Design the lid that closes a spur gear housing and carries its motor. The housing's rim is the datum: 128 mm outside, 114 mm inside, with six M3 threads on a 121 mm circle. On the housing's axis the lid holds a 28 x 8 mm ball bearing that starts 2 mm inside the rim and ends 6 mm outside it. The NEMA 17 motor's axis must lie 35.1 mm to one side, as the gears mesh at that distance; it has a 22 mm pilot and four M3 threads, 4.5 mm deep, on a 31 mm square, and its 24 mm shaft carries a pinion that runs 7 to 15 mm inside the rim. A circuit board stands on the outside on four M3 screws, at 36 mm away from the motor and 2 mm toward it, 38 mm to either side. Two a year, for use in vacuum.

Gear mesh depends on the distance from bearing to motor, so both seats are cut in this one part: a 28 mm bore on the axis, and a reamed 22.03 mm hole 35.1 mm beside it. About 10 mm of metal stays between them.

The plate is 10 mm thick, plus a 2 mm pilot that centres it in the housing. That depth takes the whole bearing and leaves a closed floor of 2.5 mm behind it. The seat is 0.2 mm deeper than the bearing, so the lid comes to rest on the rim and not on the ring. The motor's screws go in from the gear side; at M3 x 16 they pass 12 mm of lid and use 4 of the motor's 4.5 mm of thread.

It is turned from 6061, then drilled and tapped for motor and board, and anodised.

CAD program (FreeCAD, mm):

```python
"""Gear cover. Z is the housing's axis and runs into the housing, whose rim lies at z = -156. The motor lies toward +X."""

import math
import FreeCAD as App
import Part
from FreeCAD import Vector

CLEAR = {3: 3.4, 4: 4.5, 5: 5.5, 6: 6.6}
BALL_OD = 28
BALL_W = 8
BALL_OUTER = 24
GEAR_CASE_D = 128
GEAR_ROOM_D = 114
GEAR_RIM_Z = -156
COVER_PCD = 121
COVER_IN_Z, COVER_OUT_Z = -154, -166
MODULE = 0.6
WHEEL_TEETH = 100
PINION_TEETH = 17
GEAR_CENTRES = MODULE * (WHEEL_TEETH + PINION_TEETH) / 2  # the teeth run in vacuum grease
NEMA_HOLES = 31
NEMA_PILOT = 22
STEPPER_BOARD_HOLES = [(x, y) for x in (-36, 2) for y in (-38, 38)]
UP, DOWN = Vector(0, 0, 1), Vector(0, 0, -1)


def ring(d, count, z=0, start=0):
    return [Vector(d / 2 * math.cos(a), d / 2 * math.sin(a), z) for a in (math.radians(start + k * 360 / count) for k in range(count))]


def corners(x, y, z=0):
    return [Vector(i * x, j * y, z) for i in (-1, 1) for j in (-1, 1)]


def drill(at, along, d, depth):
    return [Part.makeCylinder(d / 2, depth, p, along) for p in at]


def profile(outside, inside):
    """The closed half section (radius, z) of a turned piece. Both lists give (diameter, z) or (diameter, z, chamfer) with z rising."""
    loop = [*outside, *inside[::-1]]
    points, out = [Vector(p[0] / 2, 0, p[1]) for p in loop], []
    for k, p in enumerate(points):
        if len(loop[k]) > 2:
            out += [p + (q - p).normalize() * loop[k][2] for q in (points[k - 1], points[(k + 1) % len(points)])]
        else:
            out.append(p)
    return out


def turned(section, holes):
    face = Part.Face(Part.makePolygon([*section, section[0]]))
    piece = face.revolve(Vector(0, 0, 0), Vector(0, 0, 1), 360)
    return piece.cut(holes)


GEAR_COVER = profile([(GEAR_CASE_D, COVER_OUT_Z, 0.5), (GEAR_CASE_D, GEAR_RIM_Z), (GEAR_ROOM_D - 0.03, GEAR_RIM_Z), (GEAR_ROOM_D - 0.03, COVER_IN_Z, 0.3)],
                     [(0, COVER_OUT_Z), (0, COVER_IN_Z - BALL_W - 1.5), (BALL_OUTER, COVER_IN_Z - BALL_W - 1.5), (BALL_OUTER, COVER_IN_Z - BALL_W - 0.2), (BALL_OD, COVER_IN_Z - BALL_W - 0.2), (BALL_OD, COVER_IN_Z, 0.5)])
MOTOR_SCREWS = [Vector(GEAR_CENTRES, 0, 0) + p for p in corners(NEMA_HOLES / 2, NEMA_HOLES / 2, COVER_IN_Z)]
COVER_HOLES = [*drill(ring(COVER_PCD, 6, COVER_OUT_Z, 30), UP, CLEAR[3], GEAR_RIM_Z - COVER_OUT_Z),
               *drill(MOTOR_SCREWS, DOWN, CLEAR[3], COVER_IN_Z - COVER_OUT_Z),
               *drill([Vector(GEAR_CENTRES, 0, COVER_IN_Z)], DOWN, NEMA_PILOT + 0.03, COVER_IN_Z - COVER_OUT_Z),
               *drill([Vector(x, y, COVER_OUT_Z) for x, y in STEPPER_BOARD_HOLES], UP, 3, COVER_IN_Z - COVER_OUT_Z)]

result = turned(GEAR_COVER, COVER_HOLES)
Part.show(result)
```
